In a robot's forearm this part brings the drive from a spur wheel at the elbow to a bevel gear near the wrist. Distances run forward from the rear face of its rear bearing.

- Rear bearing 20 x 27 x 4 at 0; spur wheel, 20 mm bore, from 4 to 11.
- From 12 to 40 it passes a hollow gearbox input with a 22.6 mm bore.
- From 41 to 45 a seal for a 22 mm shaft runs on it in grease.
- Front bearing 20 x 37 x 9 from 179.5 to 188.5, then a shim and a bevel gear with a 20 mm bore, up to 195.5. Nothing may reach past 198.
- Both gears use 2 x 2 x 6 keys.
- A fixed 13 mm tube with leads runs through its whole length.
- 0.3 N m peak, up to 5,400 rpm.
- Wheel and rear bearing go on last, when the part hangs in the forearm and can't be supported for pressing.

Torque hardly counts: 0.3 N m gives about 0.3 MPa in the thinnest journal. The parts round it decide the sizes. A 15 mm bore clears the fixed tube by 1 mm all round. Outside, 22 mm passes the gearbox input with 0.3 mm to spare and suits the seal. Then it steps up to 24 mm, the shoulder for the front bearing.

It starts as drawn C45 tube, which saves drilling a 197 mm bore. Only the ends are turned, keyseated and ground.

The two ends have different fits. At the front the journal is 20.01 mm, and bearing and gear are pressed on at the bench. At the rear it is 19.97 mm, so wheel and bearing slide on by hand and are bonded; the key carries the torque.

At 5,400 rpm the seal lip would wear a groove in soft steel, so its track is induction hardened before grinding.

The model, in CadQuery:

```python
"""Drive shaft. Its front end takes its bearing and gear on the press. Its rear journal is a sliding fit, as the shaft hangs in that bearing when the wheel and the rear bearing go on.
Z runs forward from the elbow's axis, which lies 63.5 mm behind the rear face of the rear bearing."""

import cadquery as cq

FOREARM_LENGTH = 442  # from the elbow's axis forward to the wrist centre
GLUE_GAP = 0.03
BEARING_GRIP = 0.01
ROLL = dict(output=-109)
GEAR_FLOOR_X = -67.5
WRIST_X = -FOREARM_LENGTH
SHAFT_D, SHAFT_BORE, SHAFT_TRACK = 24, 15, 22
BEND_MITRE = dict(bore=20, near=12.5, back=21)  # from the apex: the shaft's end, the shim's seat
BELT_PITCH = 3
PULLEY_TEETH = 20
BEND_BELT = 399
IDLER_TAKES = 1
MITRE_X = WRIST_X + (BEND_BELT - IDLER_TAKES - PULLEY_TEETH * BELT_PITCH) / 2
KEY_SUNK = {2: 1.2}  # DIN 6885
BEARINGS = {6704: (20, 27, 4), 6904: (20, 37, 9)}  # bore, outside, width

SHAFT_KEYS_Z = (3.5 - GEAR_FLOOR_X, -MITRE_X - (BEND_MITRE["near"] + BEND_MITRE["back"]) / 2)
FRONT_BEARING_Z = -MITRE_X - BEND_MITRE["back"] - BEARINGS[6904][2]

journal, end = BEND_MITRE["bore"] + BEARING_GRIP, -MITRE_X - BEND_MITRE["near"]
start = -GEAR_FLOOR_X - BEARINGS[6704][2]
wheel_end = 7 - GEAR_FLOOR_X
track_end = 2 - ROLL["output"]
lead = 0.3

# radii of the steps, from the rear to the front
rear_r = (BEND_MITRE["bore"] - GLUE_GAP) / 2
track_r = SHAFT_TRACK / 2
shaft_r = SHAFT_D / 2
front_r = journal / 2
bore_r = SHAFT_BORE / 2

shaft = (
    cq.Workplane("XZ")
    .polyline([
        (rear_r - lead, start),
        (rear_r, start + lead),
        (rear_r, wheel_end),
        (track_r - lead, wheel_end),
        (track_r, wheel_end + lead),
        (track_r, track_end),
        (shaft_r - lead, track_end),
        (shaft_r, track_end + lead),
        (shaft_r, FRONT_BEARING_Z - lead),
        (shaft_r - lead, FRONT_BEARING_Z),
        (front_r, FRONT_BEARING_Z),
        (front_r, end - lead),
        (front_r - lead, end),
        (bore_r + lead, end),
        (bore_r, end - lead),
        (bore_r, start + lead),
        (bore_r + lead, start),
    ])
    .close()
    .revolve(360, (0, 0, 0), (0, 1, 0))
)

# The seats of the round-ended keys, on +x.
keyseats = (
    cq.Workplane("YZ", origin=(BEND_MITRE["bore"] / 2, 0, 0))
    .pushPoints([(0, z) for z in SHAFT_KEYS_Z])
    .slot2D(6, 2, 90)
    .extrude(-KEY_SUNK[2])
)

result = shaft.cut(keyseats)
```
